In a small mechanical counter, a pinion passes each full turn of one number wheel to the next as a tenth of a turn, and blocks the next wheel in between. Heights start at the lower face of the first wheel's locking disc.

- Both wheels turn on one axis. The pinion turns on a fixed 1.5 mm pin, 8.4 mm from it.
- First wheel: disc 12.8 mm across at 0 to 1.1, with one notch; two teeth of a 20-tooth gear above it, at 1.1 to 2.2.
- Next wheel: full gear of 20 teeth at 2.3 to 3.6.
- Gears: module 0.6, 20 degree involute, 12.8 mm over the tips.
- The wheels' drums overhang the pinion below 0 and above 3.6.
- If the train jams, a tooth may see 8 N.
- No lubrication; steam at 121 °C.
- 10,000 a year.

Two driving teeth must turn the next wheel by two of its twenty teeth, so the pinion's tooth count does not change the ratio. Eight teeth fit the centre distance: 0.6 × (20 + 8) / 2 = 8.4 mm. Each carry is then a quarter turn.

Every second tooth runs the full 3.2 mm height. The other four start 1.2 mm up, above the disc. Between carries, two long teeth lie against the disc's rim and the pinion cannot turn. When the notch comes round, one long tooth can pass through.

PEEK runs dry on a steel pin and keeps its strength in steam. Moulding forms the two tooth lengths at once, with the parting at the face that has all eight teeth. In a jam, 8 N at the tip of a short tooth acts 1.15 mm above a root 0.7 mm thick and 2.0 mm wide: 6 × 8 × 1.15 / (2.0 × 0.7²) = 56 MPa, a little over half of PEEK's strength.

The hole is 1.65 mm, and the height leaves 0.4 mm of end play between the drums.

The part in build123d (millimetres):

```python
"""Carry pinion. Every second tooth is long, and lies against the locking disc."""

from math import acos, cos, pi, radians, sin, tan
from build123d import *

DRAFT = 0.6
PLAY = 0.2  # running fits of mouldings
MODULE = 0.6
PINION_TEETH = 8
BACKLASH = 0.08
PINION_D = 5.9
PINION_HUB = 3.6
WHEEL_PITCH = 6.9
DRUM_TOP = 4.6
DISC_T = 1.1
GEAR_T = 1.3
END_PLAY = 0.1
PIN_D = 1.5


def prism(outline, z0, z1, taper=DRAFT):
    """The outline at z0, which narrows toward z1 by its taper."""
    with BuildPart() as solid:
        extrude(outline.face().moved(Pos(0, 0, z0)), z1 - z0, dir=(0, 0, 1))
        if taper:
            draft(solid.faces().sort_by(Axis.Z)[1:-1], Plane((0, 0, z0), z_dir=(0, 0, z1 - z0)), taper)
    return solid.part


def teeth(count, tip_d, hub_d, angles):
    """A hub with involute teeth of a wheel of that count, at the given angles."""
    pitch_r, pressure = MODULE * count / 2, radians(20)
    base_r = pitch_r * cos(pressure)
    involute = lambda r: tan(acos(base_r / r)) - acos(base_r / r)
    half = lambda r: (pi * MODULE / 2 - BACKLASH) / 2 / pitch_r + involute(pitch_r) - involute(max(r, base_r))
    upper = [(r * cos(half(r)), r * sin(half(r))) for r in (hub_d / 2 - 0.2, base_r, (base_r + tip_d / 2) / 2, tip_d / 2)]
    lower = [(x, -y) for x, y in upper]
    with BuildSketch() as tooth:
        with BuildLine():
            Polyline(upper[1], upper[0], lower[0], lower[1])
            ThreePointArc(*lower[1:])
            Line(lower[3], upper[3])
            ThreePointArc(*upper[1:])
        make_face()
    with BuildSketch() as wheel:
        Circle(hub_d / 2)
        with Locations(*[Rot(0, 0, a) for a in angles]):
            add(tooth.sketch)
    return wheel.sketch


angles = [k * 360 / PINION_TEETH for k in range(PINION_TEETH)]
height = WHEEL_PITCH - DRUM_TOP + GEAR_T - 2 * PLAY
with BuildPart() as pinion:
    add(prism(teeth(PINION_TEETH, PINION_D, PINION_HUB, angles[1::2]), 0, DISC_T + END_PLAY, 0))
    add(prism(teeth(PINION_TEETH, PINION_D, PINION_HUB, angles), DISC_T + END_PLAY, height, 0))
    Hole((PIN_D + 0.15) / 2)

result = pinion.part
```
